Each rear wheel of a small rover turns on a fixed axle below the frame. This part is the outer of two supports that hold the axle, and it ties the axle to the upper rail.

Measured from the axle's centre:
- The axle is 16 mm thick where it passes through.
- The lower rail's outer face spans 20 to 50 mm above. The upper rail's slot runs 210 mm above, in the same plane.
- The inner support stands 30 mm further in. An M6 bolt with a spacer joins the two, 27 mm below the axle.
- A block fills the 30 mm between the supports, from 20 mm above the axle's centre to 15 mm below. The axle passes through it, and two M6 screws from below lock it to the lower rail.
- Bolt ends on the wheel turn 12 mm outside the rails' face, on a 78 mm circle.

The axle must shift along the rails to tighten a belt, then be locked. The wheel brings 360 N up, 97.5 mm outside this support's middle, and 290 N outward at the ground, 130 mm below. Outdoor use; 10 a year.

The rails' faces and the axle hole all lie in one plane, so a flat plate does the job: 6061-T6, laser-cut, 90 mm wide and 263 mm high. At 5 mm thick it leaves 7 mm to the turning bolt ends.

Only two screws hold it to the frame, both in the upper rail's slot and 60 mm apart. Nothing fixes it to the lower rail, so with these loosened it slides along with the axle. The block between the supports, once locked, holds the axle against the belt's pull.

The 16 mm hole is reamed after cutting, and chamfered 0.5 mm on both faces so that the axle enters easily. The two supports' middles are 35 mm apart. If they carried everything, this one would take (360 × 132.5 + 290 × 130) / 35 = 2.4 kN. On the 4 mm of hole left between the chamfers that is 38 MPa, which 6061-T6 bears easily.

The plate ends 38 mm below the axle, just under the 6.6 mm hole for the joining bolt.

The model, in CadQuery:

```python
"""Rear drop plate. x runs back from its front edge and y is the height above the floor, so the axle's centre lies at (35, 130)."""

import cadquery as cq

CLEAR = {3: 3.4, 4: 4.5, 5: 5.5, 6: 6.6, 8: 9}  # clearance holes, by thread
LEAD_IN = 0.5  # chamfer on shafts and bores
PROFILE = 30
UPPER_Z = 340
TOP_Z = UPPER_Z + PROFILE / 2
PLATE_T, PLATE_W, PLATE_FOOT, PLATE_ROUND = 5, 90, 92, 2
PLATE_SCREWS = (PROFILE / 2, PLATE_W - PROFILE / 2)
AXLE_IN = 35
TIE_Z = 103
TYRE_D = 260
AXLE_Z = TYRE_D / 2
AXLE_D = 16

UPPER_SCREWS = [(y, UPPER_Z) for y in PLATE_SCREWS]

plate = (
    cq.Workplane("XY", origin=(0, PLATE_FOOT, 0))
    .box(PLATE_W, TOP_Z - PLATE_FOOT, PLATE_T, centered=False)
    .edges("|Z")
    .fillet(PLATE_ROUND)
    .faces(">Z")
    .workplane(origin=(0, 0, 0))
    .pushPoints([*UPPER_SCREWS, (AXLE_IN, TIE_Z)])
    .hole(CLEAR[6])
    .faces(">Z")
    .workplane(origin=(0, 0, 0))
    .pushPoints([(AXLE_IN, AXLE_Z)])
    .hole(AXLE_D)
    .edges("%CIRCLE")
    .edges(cq.selectors.RadiusNthSelector(-1))
    .chamfer(LEAD_IN)
)

result = plate
```
